- Twelve M10 screws hold an aluminium robot arm to its shoulder reducer by friction. Something must keep their heads from sinking into the casting.
- Screws: on an 88 mm circle, evenly spaced, heads 16 mm across, about 50 kN each.
- Seat: a machined flat, 110 mm across, at the bottom of a round recess. The casting has 11 mm holes, and a hollow of about 42 mm in its middle.
- Casting: A356-T6.
- The joint sees 1,300 N m at peak, reversing, and must not lose its preload.
- Indoors, with splash water.
- 400 a year.

A bare M10 head bears on π/4 × (16² − 11²) = 106 mm². At 50 kN that is 470 MPa, far more than cast aluminium stands. Single washers would spread it, but one ring does this for all twelve screws, can't turn with them, and goes in as one piece.

The ring is 109 mm outside, so it drops into the 110 mm seat, and 64 mm inside. It touches the casting on 4,970 mm², which brings the mean pressure down to 600 kN / 4,970 = 121 MPa. The edges reach past the heads by 2.5 mm outside and 4 mm inside.

It is 4 mm of S355, laser-cut. That is thick enough to carry the force outward from under the heads, and adds little to the length of the screws. The holes are 11 mm, as in the casting. The ring is tumbled and screwed down bare, then painted with the arm.

The model, in FreeCAD:

```python
"""A2 clamp ring."""

import FreeCAD as App
import Part
from FreeCAD import Vector

CLEARANCE = {2.5: 2.9, 3: 3.4, 4: 4.5, 5: 5.5, 6: 6.6, 8: 9, 10: 11, 12: 13.5, 16: 18}

output_holes = (88, 12, 0, 10)  # circle, count, first angle, screw
CLAMP_RINGS = ((109, 64, 4), (83, 50, 3))  # steel under the heads of the carrier screws: outside, bore, thickness
size = CLAMP_RINGS[0]

(outside, bore, thick), (circle, count, _, screw_size) = size, output_holes

part = Part.makeCylinder(outside / 2, thick)
cutters = [Part.makeCylinder(bore / 2, thick)]
hole = Part.makeCylinder(CLEARANCE[screw_size] / 2, thick, Vector(circle / 2, 0, 0))
for i in range(count):
    turn = App.Placement(Vector(0, 0, 0), App.Rotation(Vector(0, 0, 1), i * 360 / count))
    cutters.append(hole.transformed(turn.toMatrix()))

result = part.cut(cutters)
Part.show(result)
```
